A field robot's spray tank is held by a hand knob that turns on the sloping plastic nose, and this piece is the knob's bearing. The knob, 88 mm across, hides it. The nose's skin and a plate behind it are 6.2 mm thick together, with a 15.5 mm hole on the knob's axis. The knob is drawn up on a shoulder screw, 10 mm in diameter and 16 mm long under its head, which comes from behind. It should turn freely but without wobble. A sprung ball of 6.5 mm in the knob, 14 mm from the axis, should click at every quarter turn. The nose slopes at 33° to the level, and the knob's lobe lies along that slope on the edge of the tank, which comes out level. A 150 N pull on the tank may lift the knob's lobe 62 mm from the axis. Dust and spray get in. We build 50 a year.

Skin thickness must not set the knob's play, so one piece gives the knob its bearing, its seat and its detents. It is turned from 6061-T6 bar and hard anodised against wear from ball and screw.

From the outer face to the end of the spigot it measures 15.9 mm. The screw's 16 mm shoulder therefore leaves 0.1 mm of play, whatever the skin does. The bore is 10.05 mm and the 15 mm spigot passes the hole with 0.5 mm to spare. Bore, spigot and seat are cut in one chucking.

The 52 mm flange resists tilting. The slope lets the tank wedge the lobe up: without friction, a 150 N pull lifts it with 150 / sin 33° = 275 N. At 62 mm that is 17 N m, which the flange's edge, 26 mm out, meets with about 660 N. It is 6 mm thick and has two M5 threads, 20 mm from the axis, for screws from behind. Four 4 mm holes, 14 mm from the axis, catch the ball.

CAD program (CadQuery, mm):

```python
"""Latch bush. Screwed through the skin, it alone sets the knob's play, and has a detent at each quarter turn"""

import cadquery as cq

SIDES = (-1, 1)
KNOB_PIVOT = 10
KNOB_PIVOT_L = 16
KNOB_PLAY = 0.1
KNOB_HOLE = 15.5
BUSH_FLANGE, BUSH_SCREW = (52, 6), 20
DETENT_R = 14
DETENT_HOLE = 4

BUSH_END, BUSH_SPIGOT, BUSH_BORE = BUSH_FLANGE[1] + KNOB_PLAY - KNOB_PIVOT_L, KNOB_HOLE / 2 - 0.25, KNOB_PIVOT + 0.05
BUSH_OUTSIDE = [(BUSH_SPIGOT - 0.5, BUSH_END), (BUSH_SPIGOT, BUSH_END + 0.5), (BUSH_SPIGOT, 0), (BUSH_FLANGE[0] / 2, 0), (BUSH_FLANGE[0] / 2, BUSH_FLANGE[1] - 0.5), (BUSH_FLANGE[0] / 2 - 0.5, BUSH_FLANGE[1])]
BUSH_INSIDE = [(BUSH_BORE / 2, BUSH_FLANGE[1]), (BUSH_BORE / 2, BUSH_END + 0.4), (BUSH_BORE / 2 + 0.4, BUSH_END)]

bush = (
    cq.Workplane("XZ")
    .polyline([*BUSH_OUTSIDE, *BUSH_INSIDE])
    .close()
    .revolve(360, (0, 0, 0), (0, 1, 0))
)
bush = (
    bush.faces(">Z")
    .workplane(origin=(0, 0, 0))
    .pushPoints([(0, s * BUSH_SCREW) for s in SIDES])
    .hole(5)  # tapped (through)
)
bush = (
    bush.faces(">Z")
    .workplane(origin=(0, 0, 0))
    .polarArray(DETENT_R, 0, 360, 4)
    .hole(DETENT_HOLE)
)

result = bush
```
